It joins a right prosthetic foot to the leg's receiver. The datum is the centre of the foot's level wooden top, about 80 × 50 mm. The receiver's seat has a 25 mm radius, centred 11.5 mm below the datum; its rim, 40 mm across and 18 mm above that centre, must tilt 7° each way. Four set screws clamp a pyramid whose faces lean out 15° from 6 mm off the axis at 12.5 mm height; it ends at 22.5 mm. From below, an M10 screw reaches 10 mm up the axis and pulls 15 kN; its tip is sealed from above. Two 4 mm pins pass through, 25 mm ahead and 8.5 mm outward, and 25 mm behind and 8.5 mm inward. Push-off bends the pyramid's foot with 161 N m each step, 239 N m at proof. It must be light and resist sweat. 6,000 a year.

The neck of the pyramid decides the material. It is 13 mm across the flats at its narrowest, and with an 8.5 mm hole its section modulus is about 305 mm³: 530 MPa a step, 780 at proof. Annealed Ti-6Al-4V yields at 830 and resists sweat. Yield settles only the proof load, though. At each step the 2.3 mm fillets at the neck raise the 530 MPa to some 750, and smooth bar endures only about 640 when the load comes and goes. As drawn, the neck therefore falls short: it must be shot-peened, and samples must bear 161 N m for as many steps as the foot is to serve, before any is worn.

The M10 thread therefore stops at 12.5 mm, under the neck, and the core hole above it ends in a 4 mm radius, so no notch lies beside the set screws. A 6 mm eye in the crown gives access to the screw's tip.

The plate is 62 × 36 mm. It thickens from 3 mm at the ends to 3.5 mm at the dome, where it bends most, and still clears the tilted rim by 0.5 mm.

Cut from bar, four fifths of the titanium would become chips, so the piece is forged, with 7° of draft on the plate's rim. Dome and pyramid are turned, then the four faces and the underside milled, and last the neck is shot-peened.

The part in build123d (millimetres):

```python
"""Adapter for a right foot. The origin is the datum, under the plate; the toes lie toward -x, the outer side toward +y."""

import math
from build123d import *

DOME_SINK = 11.5  # the dome's centre lies this far under the plate's underside
PLATE_T, PLATE_ROOT, PLATE_W = 3, 3.5, 36  # the plate thickens from its ends to the dome, where the forefoot's load bends it most
PLATE_R, PLATE_END, PLATE_FLAT = 31, 26, 16  # radius and width of the ends; length of the straight sides
PLATE_CORNER, PLATE_BLEND, PLATE_EDGE = 2, 10, 1  # radii of the four corners, of the bends in the sides, and of the rim
PLATE_DRAFT = 7
DOME_R, DOME_BLEND = 25, 1.5
DOME_FOOT_R = math.sqrt(DOME_R**2 - (PLATE_ROOT + DOME_SINK) ** 2)
PYRAMID_TOP, CROWN_DROP, CROWN_EDGE, CROWN_FLAT_R = 34 - DOME_SINK, 1.2, 2, 4
CROWN_R, ROOT_R, NECK_BLEND = 10.2, 7.6, 2.5  # the turned blank, which is left at the pyramid's corners
FACE_ANGLE, FACE_FOOT, FACE_FOOT_Z, FACE_BLEND = 15, 6, 24 - DOME_SINK, 2.3  # the four faces lean out from their foot
EYE_D, LEAD_IN = 6, 0.5  # the hole in the crown, through which the screw's tip is sealed
THREAD_DEPTH = 12.5  # M10; the screw enters 10, and the thread ends under the pyramid's neck
TAP_DRILL, TAP_DRILL_DEPTH, CORE_END_R = 8.5, 15, 4  # the core hole ends round, so that no notch lies under the set screws
PIN_D = 4
PIN_CHAMFER = 0.4
PIN_X, PIN_Y = 25, 8.5
PINS = [(-PIN_X, PIN_Y), (PIN_X, -PIN_Y)]
SCREW_D = 10
ON_FLOOR = (Align.CENTER, Align.CENTER, Align.MIN)


def mix(a, b, t):
    return a + (b - a) * t


def plate_outline():
    end_x = math.sqrt(PLATE_R**2 - (PLATE_END / 2) ** 2)
    with BuildSketch() as outline:
        with BuildLine():
            Polyline((end_x, PLATE_END / 2), (PLATE_FLAT / 2, PLATE_W / 2), (-PLATE_FLAT / 2, PLATE_W / 2), (-end_x, PLATE_END / 2))
            mirror(about=Plane.XZ)
            for side in (1, -1):
                ThreePointArc((side * end_x, PLATE_END / 2), (side * PLATE_R, 0), (side * end_x, -PLATE_END / 2))
        make_face()
        fillet([v for v in outline.vertices() if abs(v.X) > PLATE_FLAT], PLATE_CORNER)
        fillet([v for v in outline.vertices() if abs(v.X) < PLATE_FLAT], PLATE_BLEND)
    return outline.sketch


def on_plate(r):
    return r, mix(PLATE_ROOT, PLATE_T, (r - DOME_FOOT_R) / (PLATE_R - DOME_FOOT_R))


def on_dome(r):
    return r, math.sqrt(DOME_R**2 - r**2) - DOME_SINK


def turned_profile():
    """Half the section of the plate, the dome and the pyramid's blank, as r and z."""
    with BuildSketch() as profile:
        with BuildLine():
            Polyline(on_dome(ROOT_R), (CROWN_R, PYRAMID_TOP - CROWN_DROP), (CROWN_FLAT_R, PYRAMID_TOP), (0, PYRAMID_TOP), (0, 0), (PLATE_R + 1, 0), on_plate(PLATE_R + 1), on_dome(DOME_FOOT_R))
            RadiusArc(on_dome(DOME_FOOT_R), on_dome(ROOT_R), -DOME_R)
        make_face()
        for r, blend in ((CROWN_R, CROWN_EDGE), (ROOT_R, NECK_BLEND), (DOME_FOOT_R, DOME_BLEND)):
            fillet([v for v in profile.vertices() if math.isclose(v.X, r)], blend)
    return profile.sketch


def between_flanks():
    """The room over the plate: its drafted flanks cut the dome's sides."""
    with BuildPart() as part:
        extrude(plate_outline(), amount=3 * PLATE_T, taper=PLATE_DRAFT)
        Cylinder(PLATE_W / 2 - 2, 2 * PYRAMID_TOP, align=ON_FLOOR)
    return part.part


def adapter_body(profile):
    """A half section, revolved and cut to the plate's outline."""
    with BuildPart() as part:
        with BuildSketch(Plane.XZ):
            add(profile)
        revolve(axis=Axis.Z)
        add(between_flanks(), mode=Mode.INTERSECT)
        front = part.edges().filter_by_position(Axis.Z, PLATE_T - 1, PLATE_ROOT).sort_by(Axis.X)[0]
        fillet(front, PLATE_EDGE)  # it runs on all round the rim
    return part.part


def core_hole():
    """Half the section of the tapped hole above the thread, with the round end that runs into the eye, as r and z."""
    with BuildSketch() as section:
        with Locations((0, THREAD_DEPTH)):
            Rectangle(TAP_DRILL / 2, TAP_DRILL_DEPTH + CORE_END_R - THREAD_DEPTH, align=Align.MIN)
        fillet(section.vertices().group_by(Axis.Y)[-1].sort_by(Axis.X)[-1], CORE_END_R)
    return section.sketch


with BuildPart() as part:
    add(adapter_body(turned_profile()))
    for turn in range(0, 360, 90):
        with BuildSketch(Plane.XZ.rotated((0, 0, turn))), Locations(Location((FACE_FOOT, FACE_FOOT_Z), -FACE_ANGLE)):
            RectangleRounded(15, 15, FACE_BLEND, align=Align.MIN)
        extrude(amount=15, both=True, mode=Mode.SUBTRACT)
    with Locations((0, 0, PYRAMID_TOP)):
        CounterSinkHole(EYE_D / 2, EYE_D / 2 + LEAD_IN, counter_sink_angle=90)
    with BuildSketch(Plane.XZ):
        Polygon((0, 0), (SCREW_D / 2 + LEAD_IN, 0), (SCREW_D / 2, LEAD_IN), (SCREW_D / 2, THREAD_DEPTH), (0, THREAD_DEPTH), align=None)
        add(core_hole())
    revolve(axis=Axis.Z, mode=Mode.SUBTRACT)
    with Locations(*[Location((x, y, 0), (180, 0, 0)) for x, y in PINS]):
        CounterSinkHole(PIN_D / 2, PIN_D / 2 + PIN_CHAMFER, PLATE_ROOT, counter_sink_angle=90)

result = part.part
```
